A robot's forearm ends in a part that holds the wrist from both sides and houses its drive. At the rear it meets a neck with a 96 mm spigot 4 mm long and eight M6 screws on a 122 mm circle; a 6 mm dowel 61 mm below the axis clocks it. The wrist's pivot crosses the forearm's axis 454 mm ahead of that face; the wrist is 98 mm wide and swings 100° up and 120° down. Round the pivot it is narrower, and reaches 36.5 mm from the middle on the right and 44 on the left. On the right sits its reducer (74 mm body, 95 mm flange seated 46 from the middle, twelve M3 on 84), on the left a 66 mm pivot pin with six M4 on 77. A motor 60 mm square and 123 long drives the reducer by belt at 302 mm centres; its plate takes four M5, 81 x 32 mm apart. A 20 mm torch cable arrives along the axis in a 32 mm tube, which a grommet holds in a 48 mm hole behind the wrist; from there the cable must bow freely as the wrist bends. Each side is shut by a cover on nine M4. The left side also carries a plug on two M3, a clamp for two leads on one M6 and, on the cheek's top edge, a hose clip on one M6. Beyond the pivot, 170 mm out, hang 16.5 kg, peaking at 530 N; the forearm rolls 120° either way, so this load also comes from the side. Output: 300 a year.

A motor room, a cable way and two cheeks in one piece call for a cored sand casting; A356 keeps it light at the end of the arm.

The gap is 104 mm, which leaves 3 mm at each side of the wrist. It runs 200 mm back from the pivot, so the torch cable has length to bow. The cheeks are 20 mm thick, with bosses inside for the reducer and the pivot pin, which stand 1.5 and 2 mm off the wrist. Pockets 11 mm deep leave a 9 mm web. Two such webs at least 125 mm high see up to 530 x 0.37 = 196 N m, or 4 MPa, while the load lies in their plane. When the forearm has rolled on its side, the load comes across them. The pivot pin's bearing floats endways, so the right cheek alone bends under 530 x 0.2 = 106 N m: about 34 MPa in the web and the 20 mm rims above and below it, less than half the 80 MPa at which A356 yields even as cast.

The motor lies across the rear, under a hump that reaches 104 mm above the axis, so it clears the cable below. The room is 118 mm wide inside and opens to the right, where the motor goes in.

Milling from both sides and at the collar finishes the seats, and the 96 mm recess centres the fork on the neck.

CAD program (build123d, mm):

```python
"""Fork. x runs forward along the forearm's axis, z up, and the right side lies toward -y; the neck's face is at x = 546, the wrist's pivot (J5) at x = 1000."""

import math
from collections import namedtuple
from build123d import *

X, Y, Z = Vector(1, 0, 0), Vector(0, 1, 0), Vector(0, 0, 1)
UP, DOWN = (Align.CENTER, Align.CENTER, Align.MIN), (Align.CENTER, Align.CENTER, Align.MAX)
PITCH = {3: 0.5, 4: 0.7, 5: 0.8, 6: 1, 8: 1.25, 10: 1.5, 12: 1.75, 16: 2}  # ISO coarse threads
CLEAR = {3: 3.4, 4: 4.5, 5: 5.5, 6: 6.6, 8: 9, 10: 11, 12: 13.5, 16: 18}  # ISO 273 clearance holes
DRAFT = 1.5  # of sand-cast walls
BLEND = 6
SMALL_BLEND = 3
LEAD = 0.5  # lead-in of bores and shaft ends
ZERO_WIDE, ZERO_DEEP, ZERO_LONG = 5, 5, 8  # each joint has a pair of notches; at its zero a 5 mm gauge blade enters both
Holes = namedtuple("Holes", "at out d depth thread sink")
Bore = namedtuple("Bore", "at out steps")
Notch = namedtuple("Notch", "mouth end out deep")
Wave = namedtuple("Wave", "flange body thick depth height pcd screw nose nose_pcd nose_screws nose_screw bore shaft hub hub_end hub_pcd hub_screw")
Belt = namedtuple("Belt", "teeth driver driven")


def polar(r, angle):
    return Vector(r * math.cos(math.radians(angle)), r * math.sin(math.radians(angle)))


def facing(at, out):
    """The plane of a face: through at, looking along out."""
    x = X if abs(out.X) < 0.9 else Y
    return Plane(Vector(at), x_dir=x - out * x.dot(out), z_dir=out)


def ring(at, out, pcd, count, start=0):
    """The points of a bolt circle on that face."""
    return [facing(at, out).from_local_coords(polar(pcd / 2, start + 360 * k / count)) for k in range(count)]


def tapped(at, out, m, thread, through=False):
    return Holes([Vector(p) for p in at], out, m, thread if through else thread + 3 * PITCH[m], thread, None)


def drilled(at, out, d, depth, sink=None):
    """sink: diameter and depth of a counterbore."""
    return Holes([Vector(p) for p in at], out, d, depth, 0, sink)


def zero_notch(at, out, toward, r, deep=ZERO_LONG, long=ZERO_DEEP):
    """An open notch in a rim of radius r, from the face through at down; its mouth and its end lie on its floor."""
    floor = Vector(at) - out * deep
    return Notch(floor + toward * (r + ZERO_WIDE), floor + toward * (r - long + ZERO_WIDE / 2), out, deep)


def hull(circles, grow=0):
    """The outline that a band takes round circles (x, y, r), given counter-clockwise."""
    rounds = [(Vector(x, y), r + grow) for x, y, r in circles]
    pairs = list(zip(rounds, rounds[1:] + rounds[:1]))
    normals = [math.degrees(math.atan2((b - a).Y, (b - a).X) - math.acos((ra - rb) / (b - a).length)) for (a, ra), (b, rb) in pairs]
    edges = []
    for k, ((a, ra), (b, rb)) in enumerate(pairs):
        start, turn = normals[k - 1], (normals[k] - normals[k - 1]) % 360
        edges.append(Edge.make_three_point_arc(*(a + polar(ra, start + turn * t) for t in (0, 0.5, 1))))
        edges.append(Edge.make_line(a + polar(ra, normals[k]), b + polar(rb, normals[k])))
    return Face(Wire(edges))


def corners(x0, x1, y0, y1, r):
    """The circles of a rectangle with round corners."""
    return [(x1 - r, y0 + r, r), (x1 - r, y1 - r, r), (x0 + r, y1 - r, r), (x0 + r, y0 + r, r)]


def lean(height, angle=DRAFT):
    """What draft takes off a wall over that height."""
    return height * math.tan(math.radians(angle))


def belt_span(belt):
    """Centre distance of an endless belt on its two pulleys."""
    r1, r2 = (n * BELT_PITCH / math.tau for n in (belt.driver, belt.driven))
    b = belt.teeth * BELT_PITCH - math.pi * (r1 + r2)
    return (b + math.sqrt(b * b - 8 * (r2 - r1) ** 2)) / 4


FOREARM = 1000
WAVE_20 = Wave(95, 74, 8, 25.5, 19, 84, 3, 62, 46, 8, 4, 21, 26, 34, 31.5, 27.5, 3)
CASE_SCREWS, HUB_SCREWS = 12, 6
BELT_PITCH = 5
J5_BELT = Belt(148, 24, 30)
DOWEL_GRIP = 0.02
NECK_TO = 546
NECK_FLANGE = 136
NECK_PCD = 122
NECK_SPIGOT = (96, 4)
FORK_THREADS = tapped(ring((NECK_TO, 0, 0), -X, NECK_PCD, 8, 22.5), -X, 6, 15)
FORK_DOWEL = drilled([(NECK_TO, 0, -NECK_PCD / 2)], -X, 6 - DOWEL_GRIP, 8)
FORK_SIDE, FORK_GAP, FORK_ROOT, FORK_COLLAR = 72, 52, 800, 22
FORK = [(655, -2, 46), (FOREARM, 0, 62), (668, 42, 62)]  # side outline: chin, wrist, hump
FORK_ROOM, FORK_ROOM_SIDE = [(655, -2, 38), (772, -24, 20), (772, 62, 20), (668, 42, 54)], 59
FORK_TUNNEL, FORK_EXIT, FORK_WINDOW, FORK_WINDOW_AT = 72, 48, 64, (10, -6)  # cable ways
CHEEK_POCKET, CHEEK_POCKET_DEEP = [(818, -18, 16), (926, -24, 16), (926, 38, 16), (818, 52, 16)], 11
RIGHT_BOSS, LEFT_BOSS = (54, -38), (45, 46)  # radius and inner face
J5_FACE = -35  # the reducer's output
J5_SEAT = J5_FACE - WAVE_20.height + WAVE_20.thick
J5_AT, J5_BELT_ANGLE = Vector(FOREARM, 0, 0), 10
J5_MOTOR_PLANE = Plane(J5_AT - Y * FORK_SIDE, x_dir=X, z_dir=-Y).location * Rot(0, 0, -J5_BELT_ANGLE) * Pos(-belt_span(J5_BELT), 0, 0)
J5_WINDOW = corners(-34, 34, -32, 32, 8)
J5_PLATE_SLOTS = [(u, v) for u in (-40.5, 40.5) for v in (-16, 16)]
J5_PLATE_THREADS = tapped([(J5_MOTOR_PLANE * Pos(u, v)).position for u, v in J5_PLATE_SLOTS], -Y, 5, 9)
FORK_BORE = Bore((NECK_TO, 0, 0), -X, [(NECK_SPIGOT[0], NECK_SPIGOT[1] + 1)])
FORK_J5_BORE = Bore(J5_AT - Y * FORK_SIDE, -Y, [(WAVE_20.flange + 2, FORK_SIDE + J5_SEAT), (WAVE_20.body, FORK_SIDE + RIGHT_BOSS[1])])
TRUNNION_D = 66
FORK_TRUNNION_BORE = Bore(J5_AT + Y * FORK_SIDE, Y, [(TRUNNION_D, FORK_SIDE - LEFT_BOSS[1])])
J5_CASE = tapped(ring(J5_AT + Y * J5_SEAT, -Y, WAVE_20.pcd, CASE_SCREWS), -Y, WAVE_20.screw, RIGHT_BOSS[1] - J5_SEAT, True)
TRUNNION_THREADS = tapped(ring(FORK_TRUNNION_BORE.at, Y, 77, HUB_SCREWS), Y, 4, 10)
SIDE_GROW = -lean(FORK_SIDE)  # the outline at the covers' faces
COVER_INSET = 6
RIM = hull(FORK, SIDE_GROW - COVER_INSET).outer_wire()
COVER_PLACES = [k / 9 + 0.035 for k in range(9)]
COVER_SPOTS = [RIM.position_at(t) for t in COVER_PLACES]
COVER_THREADS = {s: tapped([(p.X, s * FORK_SIDE, p.Y) for p in COVER_SPOTS], Y * s, 4, 9) for s in (-1, 1)}
FORK_ZERO = zero_notch(FORK_J5_BORE.at, -Y, X, FORK[1][2] - 1.5, FORK_SIDE - FORK_GAP)
J6_PLUG_AT = Vector(775, FORK_SIDE, 24)
J6_PLUG_SCREWS = 36
J6_PLUG_THREADS = tapped([J6_PLUG_AT + Z * s * J6_PLUG_SCREWS / 2 for s in (-1, 1)], Y, 3, 7)
LEAD_CLAMP_AT = Vector(650, 50, 0)
LEAD_CLAMP = (20, 36, 24)
LEAD_CLAMP_HOLE = drilled([LEAD_CLAMP_AT + Y * (FORK_SIDE - LEAD_CLAMP_AT.Y)], Y, CLEAR[6], FORK_SIDE - LEAD_CLAMP_AT.Y)
FORK_BACK = (Vector(FORK[1][0] - FORK[2][0], 0, FORK[1][1] - FORK[2][1])).normalized()  # along the cheeks' top edge, from the hump to the wrist
FORK_CLIP_FROM, FORK_CLIP_Y = 150, (FORK_GAP + FORK_SIDE) / 2  # the hose's clip on the left cheek, so far behind J5
FORK_CLIP = tapped([J5_AT - FORK_BACK * FORK_CLIP_FROM + FORK_BACK.cross(Y) * (FORK[1][2] - lean(FORK_CLIP_Y)) + Y * FORK_CLIP_Y], (FORK_BACK.cross(Y) + Y * lean(1)).normalized(), 6, 9.5)


def drill(*patterns):
    """Cuts holes; a thread stands at its major diameter, with its tap drill beyond it."""
    for h in patterns:
        with Locations(*(facing(p, h.out) for p in h.at)):
            Cylinder(h.d / 2, h.thread or h.depth, align=DOWN, mode=Mode.SUBTRACT)
            if h.thread and h.depth > h.thread:
                Cylinder(round(h.d - PITCH[h.d] + 0.01, 1) / 2, h.depth, align=DOWN, mode=Mode.SUBTRACT)
            if h.sink:
                with Locations((0, 0, -h.sink[1])):
                    Cylinder(h.sink[0] / 2, h.sink[1] + 2, align=UP, mode=Mode.SUBTRACT)


def spun(profile, plane=Plane.XY, mode=Mode.ADD):
    """Revolves a profile of (radius, height) about the plane's normal; a point with a third value is reached on an arc about that centre."""
    points = list(dict.fromkeys(profile))
    place = lambda p: plane.from_local_coords((p[0], 0, p[1]))
    edges = []
    for a, b in zip(points, points[1:] + points[:1]):
        start, end, centre = place(a), place(b), b[2:] and place(b[2])
        edges.append(Edge.make_three_point_arc(start, centre + (start + end - centre * 2).normalized() * (end - centre).length, end) if b[2:] else Edge.make_line(start, end))
    revolve(Face(Wire(edges)), Axis(plane.origin, plane.z_dir), mode=mode)


def bore(*bores):
    """Cuts stepped bores, each with a lead-in at its mouth."""
    for b in bores:
        mouth = b.steps[0][0] / 2
        profile, top = [(0, 1), (mouth + LEAD + 1, 1)], -LEAD
        for d, depth in b.steps:
            profile += [(d / 2, top), (d / 2, -depth)]
            top = -depth
        spun(profile + [(0, top)], facing(b.at, b.out), Mode.SUBTRACT)


def notch(*notches):
    for n in notches:
        floor = facing(n.end, n.out)
        mouth = floor.to_local_coords(n.mouth)
        extrude(floor * hull([(0, 0, ZERO_WIDE / 2), (mouth.X, mouth.Y, ZERO_WIDE / 2)]), n.deep + 1, n.out, mode=Mode.SUBTRACT)


def boss(at, out, r, high, mode=Mode.ADD, draft=DRAFT, stock=0):
    """A drafted round boss whose top, of radius r, lies at that point; subtracted, a drafted pocket with its floor there."""
    spun([(0, stock), (r - lean(stock, draft), stock), (r + lean(high, draft), -high), (0, -high)], facing(at, out), mode)


def slab(outline, plane, low, high, edge=0):
    """An outline on the parting plane, drafted to both sides, with rounded edges."""
    with BuildPart() as part:
        for amount in (low, high):
            face = plane * outline
            extrude(face if amount > 0 else -face, abs(amount), taper=DRAFT)
        if edge:
            faces = part.faces().filter_by(plane).sort_by(Axis(plane.origin, plane.z_dir))
            fillet(faces[0].edges() + faces[-1].edges(), edge)
    return part.part


def disc(r, x=0, y=0):
    return Face(Wire.make_circle(r, Plane((x, y, 0))))


ALONG_X = facing((0, 0, 0), X)


def throat_section(x, side, low, high, r):
    """Between the round collar and the flat sides; it leans in from the parting."""
    top = lean(side, 3)
    return Plane.YZ.offset(x) * hull([(side - r, low + r + top, r), (side - r, high - r - top, r), (0, high - r, r), (r - side, high - r - top, r), (r - side, low + r + top, r), (0, low + r, r)])


def fork_body(stock=0, end_stock=0):
    """Collar, throat and the block of both cheeks, as cast."""
    collar = NECK_TO + FORK_COLLAR
    with BuildPart() as body:
        spun([(0, NECK_TO - end_stock), (NECK_FLANGE / 2, NECK_TO - end_stock), (NECK_FLANGE / 2, collar - 3), (NECK_FLANGE / 2 - 4, collar + 2), (0, collar + 2)], ALONG_X)
        loft([throat_section(*row) for row in ((collar - 2, 60, -60, 60, 52), (collar + 30, 63, -52, 72, 44), (collar + 62, 67, -46, 88, 32), (collar + 95, 69, -43, 98, 22))])
        fillet(body.edges(Select.NEW), SMALL_BLEND)
        add(slab(hull(FORK), Plane.XZ, -FORK_SIDE - stock, FORK_SIDE + stock))
        fillet(body.edges(Select.NEW), BLEND)
        for s in (-1, 1):
            with BuildPart(mode=Mode.SUBTRACT) as pocket:
                mouth = Plane.XZ.offset(-s * (FORK_SIDE + 4)) * hull(CHEEK_POCKET)
                extrude(mouth if s > 0 else -mouth, CHEEK_POCKET_DEEP + 4, taper=4)
                fillet(pocket.faces().sort_by(Axis((0, 0, 0), Y * s))[0].edges(), 4)
    return body.part


def fork_gap(reach=0):
    """The cored gap between the cheeks, round their two bosses."""
    with BuildPart() as gap:
        extrude(Pos(0, 0, -75 - reach) * hull(corners(FORK_ROOT, FOREARM + 90 + reach, -FORK_GAP, FORK_GAP, 22)), 180 + 2 * reach)
        for r, y in (RIGHT_BOSS, LEFT_BOSS):
            boss(J5_AT + Y * y, Y * -math.copysign(1, y), r, 20, Mode.SUBTRACT, 8)
    return gap.part


def fork_room(stock=0):
    """The cored room for the J5 motor, with its four openings."""
    with BuildPart() as room:
        extrude(Plane.XZ * hull(FORK_ROOM), FORK_ROOM_SIDE, both=True)
        fillet(room.faces().filter_by(Plane.XZ).edges(), 8)
        boss(LEAD_CLAMP_AT, -Y, LEAD_CLAMP[1] / 2 - 2, FORK_ROOM_SIDE - LEAD_CLAMP_AT.Y + 2, Mode.SUBTRACT, 10)
        extrude(Plane.YZ.offset(NECK_TO - stock) * disc(FORK_TUNNEL / 2), 110 + stock)
        extrude(Plane.YZ.offset(FORK_ROOT - 20) * disc(FORK_EXIT / 2), 21)
        extrude(J5_MOTOR_PLANE * Pos(0, 0, stock) * hull(J5_WINDOW), 25 + stock, Y)
        extrude(J5_MOTOR_PLANE * Pos(*FORK_WINDOW_AT, -2 * FORK_SIDE - stock) * disc(FORK_WINDOW / 2), 25 + stock, -Y)
    return room.part


with BuildPart() as fork:
    add(fork_body())
    add([fork_gap(), fork_room()], mode=Mode.SUBTRACT)
    bore(FORK_BORE, FORK_J5_BORE, FORK_TRUNNION_BORE)
    drill(FORK_THREADS, FORK_DOWEL, J5_CASE, TRUNNION_THREADS, J5_PLATE_THREADS, J6_PLUG_THREADS, LEAD_CLAMP_HOLE, FORK_CLIP, *COVER_THREADS.values())
    notch(FORK_ZERO)

result = fork.part
```
